This part closes the top of a compressor's cabinet and carries its cooling unit. Origin on its upper face, x along the cabinet, y to the back.

The end walls' outer faces are at x -421 and 601, the back wall's at y 321; the front, at y -320, is a door and gives no support. Wall screws of 4.8 mm sit 16 mm down: at y 0 and ±260 on the ends, and x -170, 90 and 350 on the back. Two more, at y -94 and -46 on the left end, hold a cable channel.

Cooler and fan hang centred on x 100, y 0, from M6 bolts at ±234 by ±150 mm. Their air goes up through a 420 mm square duct, screwed down at ±150 by ±254. Together they weigh 30 kg. 60 a year.

The front edge is the hard part: it spans the door with no wall under it, and the air opening leaves only 120 mm of sheet there. Taking half the 30 kg at mid-span, I get about 38 N m. With a rim turned down 25 mm, 2 mm steel sees about 100 MPa and sags 2 mm. At 1 mm the stress would double, past what DC01 is sure to stand.

So it is a 2 mm tray, laser cut, folded on four sides and powder coated. It runs from x -423 to 603 and y -320 to 323, so the rims close over the outside of the walls and shed drips.

The opening is 404 × 400 mm, just inside the duct, with 8 mm corners. Holes are 5.3 mm for the wall screws and 6.6 mm for the M6 bolts. Duct and cable channel get 3.7 mm pilots, because their screws cut their own thread in the 2 mm sheet.

CAD program (OpenSCAD, mm):

```openscad
// Cabinet roof.

$fn = 96;
eps = 0.01;

SKIN = 1.27;
SMALL_HOLE = 5.3;
SMALL_PILOT = 3.7;
PANEL_T = 1;
TOP_T = 2;
CABINET_FROM = -420;
CABINET_TO = 600;
CABINET_HALF = 320;
CABINET_H = 720;
TOP_Z = CABINET_H - PANEL_T + TOP_T;  // the roof carries cooler, fan and duct
ROOF_RIM = 25;
COOLER_X = 100;
CORE_L = 400;
TUBE_T = 6;
FIN_H = 16;
OIL_TUBES = 13;
AIR_TUBES = 5;
TUBE_PITCH = TUBE_T + FIN_H;
HEADER = [44, 82];
SIDE_BAR = 12;
CORE_HALF = ((OIL_TUBES + AIR_TUBES) * TUBE_PITCH + FIN_H) / 2;
DUCT_W = 420;
ISOLATOR_AT = 70;
POST_T = 2;
POST_PITCH = 48;

// A hole down the z axis from z = 0.
module drill(d, depth) {
    translate([0, 0, -depth - eps])
        cylinder(d = d, h = depth + 2 * eps);
}

// A leg folded down from an edge along x, centred on the origin; it lies on the -y side.
module flange(length, leg, t, r) {
    steps = 24;
    rotate([90, 0, -90])
        linear_extrude(length, center = true)
            polygon(concat(
                [[-eps, 0]],
                [for (i = [0:steps]) let (a = 90 - 90 * i / steps)
                    [(r + t) * cos(a), (r + t) * (sin(a) - 1)]],
                [[r + t, -leg], [r, -leg]],
                [for (i = [0:steps]) let (a = 90 * i / steps)
                    [r * cos(a), r * sin(a) - r - t]],
                [[-eps, -t]]
            ));
}

// A sheet under z = 0, to outside sizes, with a leg folded down from each edge.
module tray(x0, x1, y0, y1, t, leg) {
    r = t;
    inset = t + r;
    w = x1 - x0 - 2 * inset;
    h = y1 - y0 - 2 * inset;
    translate([(x0 + x1) / 2, (y0 + y1) / 2, 0]) {
        translate([-w / 2, -h / 2, -t])
            cube([w, h, t]);
        for (a = [0, 180]) {
            rotate([0, 0, a])
                translate([0, -h / 2, 0])
                    flange(w - 2 * t, leg, t, r);
            rotate([0, 0, a + 90])
                translate([0, -w / 2, 0])
                    flange(h - 2 * t, leg, t, r);
        }
    }
}

CABINET_MID = (CABINET_FROM + CABINET_TO) / 2;
// Each panel's outer face: x, y and the turn about z
LEFT = [CABINET_FROM - PANEL_T, 0, -90];
RIGHT = [CABINET_TO + PANEL_T, 0, 90];
BACK = [CABINET_MID, CABINET_HALF + PANEL_T, 180];

// Children in a panel's frame: x along the panel, y up from its foot, z outwards.
module on_panel(face) {
    translate([face[0], face[1], -TOP_Z])
        rotate([90, 0, face[2]])
            children();
}

TOP_ROW = CABINET_H - 15;
DUCT_FOOT_ROW = CORE_L / 2 + HEADER[0] + 10;  // the screws' tips pass outside the cooler's headers

out = PANEL_T + TOP_T;

difference() {
    tray(CABINET_FROM - out, CABINET_TO + out, -CABINET_HALF, CABINET_HALF + out, TOP_T, ROOF_RIM);

    // Cooler opening
    translate([COOLER_X, 0, -TOP_T - eps])
        linear_extrude(TOP_T + 2 * eps)
            offset(r = 8)
                square([DUCT_W - 16 - 2 * 8, CORE_L - 2 * 8], center = true);

    // Panel screws
    for (face = [LEFT, RIGHT, BACK], x = [-260, 0, 260])
        on_panel(face)
            translate([x, TOP_ROW, TOP_T])
                drill(SMALL_HOLE, TOP_T);

    // Post foot screws
    for (side = [-1, 1])
        on_panel(LEFT)
            translate([ISOLATOR_AT + side * POST_PITCH / 2, TOP_ROW, TOP_T + POST_T])
                drill(SMALL_PILOT, POST_T + TOP_T);

    // Shroud screws
    for (i = [-1, 1], j = [-1, 1])
        translate([COOLER_X + i * (CORE_HALF + SIDE_BAR + 16), j * 300 / 2, 0])
            drill(6.6, TOP_T);

    // Duct foot screws
    for (x = [-150, 150], j = [-1, 1])
        translate([COOLER_X + x, j * DUCT_FOOT_ROW, SKIN])
            drill(SMALL_PILOT, SKIN + TOP_T);
}
```
